A spraying drone's boom carries small motors that spin spray discs. A two-part housing holds each motor under the boom tube; this is the front half of the inner one. 400 a year, one shape for both wings: on one it faces forward, on the other it is turned round and faces the rear.

Datum: the tube's axis where the motor's upright axis crosses it; x toward the tip.
- Tube: 20 mm, runs through; grip it between x = −73 and −35.
- Motor: 36 across, 50 high, its foot 106 down; an M3 thread in its front and one in its rear, 80 down. 0.2 kg with its disc.
- Valve: neck 16 across and 12 long, centred at x = −72, 74 down, its axis climbing toward the root at 36°. It must push in from below.
- Motor lead: 4 mm, enters along x at x = −91, 42 down.
- Back half: takes 3.5 mm tapping screws at x = −54, 17 up; x = −54, 23 down; x = 3, 47 down.
- Spray, sun, vibration.

The housing has to clamp a tube and a motor and still snap round a valve. Glass-filled nylon is stiff enough for the first and gives enough for the second, and 400 halves a year from one tool justify a mould.

The half is a 3 mm shell, about 17 mm deep and 21 at the motor's sleeve, with half a bore for each neighbour. All of them lie on the parting face, so the mould opens straight, without slides for them. It stops 0.2 mm short of the middle, so the screws close on the tube before the halves touch.

The motor's sleeve covers its whole height, with 0.1 mm of play a side; an M3 screw through a 3.4 mm hole holds it. The valve's eye is 16 mm with a 15 mm mouth underneath, so the neck snaps past it. The lead gets a 6 mm way.

Screw holes are 3.8 mm. The two lower heads sink into wells; the third sits on a 5 mm ear above the tube.

The model, in CadQuery:

```python
"""Inner head front. The brief's datum lies at x = 441 here, on the tube's axis; z points up and y toward the back half."""

import math
import cadquery as cq

CLEAR = {3: 3.4}  # ISO 273 clearance holes
BOND = 0.1
DRAFT, WALL = 1, 3  # of the moulded housings
SHUT_OFF = 3  # lean of the edges and ends of openings at which a mould's halves shut on each other
BOOM_D = 20
INNER_HEAD = (441, -106)  # the foot of the atomiser motor
INNER_SHELL = [(368, -12), (358, -30), (354, -54), (382, -61), (413, -68), (419, -78), (463, -78), (457, -38), (412, -22), (404, -12)]
INNER_CLAMP = (368, 406)  # from and to
INNER_LEAD = (350, -42)  # where the motor's lead goes in
SCREWS, EARS = [(387, -23), (444, -47)], [(387, 17)]
HEAD_W, HEAD_SEAM, ATOMISER_D, ATOMISER_H, HEAD_SCREW = 34, 0.2, 36, 50, 26
FRONT_EAR = 5
VALVE_TIP = (-27, -1)
VALVE_SLOPE = 36
VALVE_EYE = 56
ALONG = cq.Location((0, 0, 0), (0, 90, 0))  # lays a turned piece along x
VALVE = cq.Location((VALVE_TIP[0], 0, VALVE_TIP[1]), (0, VALVE_SLOPE - 90, 0))  # z runs up the feed tube


def post(x, z, d, height):
    """The pin that cores a moulded boss, or the boss: it rises from the housing's outside, d at its end."""
    base = d + 2 * height * math.tan(math.radians(DRAFT))
    return cq.Solid.makeCone(base / 2, d / 2, height, cq.Vector(x, -HEAD_W / 2, z), cq.Vector(0, 1, 0))


def cored_hole(x, z, d, depth):
    """A moulded hole: d at its middle, wider at the face from which its pin draws."""
    return cq.Solid.makeCone((d + depth / 80) / 2, (d - depth / 80) / 2, depth, cq.Vector(x, 0, z), cq.Vector(0, -1, 0))


def half_round(place, d, start, end, lean):
    """Half a cylinder that lies on the parting face, with draft on its ends: more on a sleeve's than in its bore."""
    ends = cq.Workplane("XZ", origin=(0, 0, (start + end) / 2)).rect(2 * d, end - start).extrude(d, taper=lean)
    half = cq.Workplane("XY", origin=(0, 0, start)).circle(d / 2).extrude(end - start).intersect(ends)
    return cq.Workplane(obj=half.val().moved(place))


def head_shell(inset):
    corners = cq.Wire.makePolygon([cq.Vector(x, 0, z) for x, z in INNER_SHELL], close=True)
    profile = cq.Workplane("XZ").add(corners.fillet2D(7, corners.Vertices())).toPending()
    if inset:
        profile = profile.offset2D(-inset)
    shell = profile.extrude(HEAD_W / 2 - inset, taper=DRAFT)
    return shell.faces("<Y").edges().fillet(5 - inset)


x0, x1 = INNER_CLAMP
foot_x, foot_z = INNER_HEAD
lead_x, lead_z = INNER_LEAD
motor = cq.Location((foot_x, 0, foot_z))
eye = motor * VALVE * cq.Location((0, 0, VALVE_EYE))
eye_plane = cq.Plane(eye)

# Half of the atomiser's housing, drawn in place on the wing; the screws' heads are sunk in it
half = (
    head_shell(0)
    .union(half_round(motor, ATOMISER_D + 7, 0, ATOMISER_H + 3.5, SHUT_OFF))
    .union(half_round(ALONG, BOOM_D + 7, x0, x1, SHUT_OFF))
)
for x, z in EARS:
    ear = (
        cq.Workplane("XZ", origin=(x, 0, (8 + z + 4.5) / 2))
        .sketch()
        .rect(9, z + 4.5 - 8)
        .vertices()
        .fillet(3)
        .finalize()
        .extrude(FRONT_EAR, taper=DRAFT)
    )
    half = half.union(ear)
half = (
    half.union(half_round(eye, 22, -6, 6, SHUT_OFF))
    .union(cq.Workplane(eye_plane).moveTo(18, -WALL / 2).rect(20, WALL).extrude(6, both=True))
    .cut(cq.Workplane("XZ", origin=(foot_x, -21, foot_z + HEAD_SCREW)).circle(3.5).extrude(2))
)
for x, z in SCREWS:
    half = half.cut(post(x, z, 7.5, HEAD_W / 2 - WALL - 1))
# so that the screws draw the halves shut on the tube
half = half.cut(cq.Workplane("XZ", origin=(foot_x, -HEAD_SEAM, 0)).rect(500, 500).extrude(-1))

cavity = head_shell(WALL)
for x, z in SCREWS:
    cavity = cavity.cut(post(x, z, 11.5, HEAD_W / 2))

half = (
    half.cut(cavity)
    .cut(half_round(motor, ATOMISER_D + 2 * BOND, -1, ATOMISER_H + 0.3, DRAFT))
    .cut(half_round(ALONG, BOOM_D, x0 - 1, x1 + 0.5, DRAFT))
)
for x, z in SCREWS + EARS:
    half = half.cut(cored_hole(x, z, 3.8, 12))
half = (
    half.cut(cq.Workplane(eye_plane).circle(8).extrude(6, both=True))
    .cut(cq.Workplane(eye_plane).moveTo(-6, 0).rect(12, 15).extrude(6, both=True))  # the valve snaps in from below
    .cut(cq.Workplane("XZ", origin=(foot_x, -17, foot_z + HEAD_SCREW)).circle(CLEAR[3] / 2).extrude(6))
    .cut(cq.Workplane("YZ", origin=(lead_x, 0, lead_z)).circle(3).extrude(24))
)

result = half
```
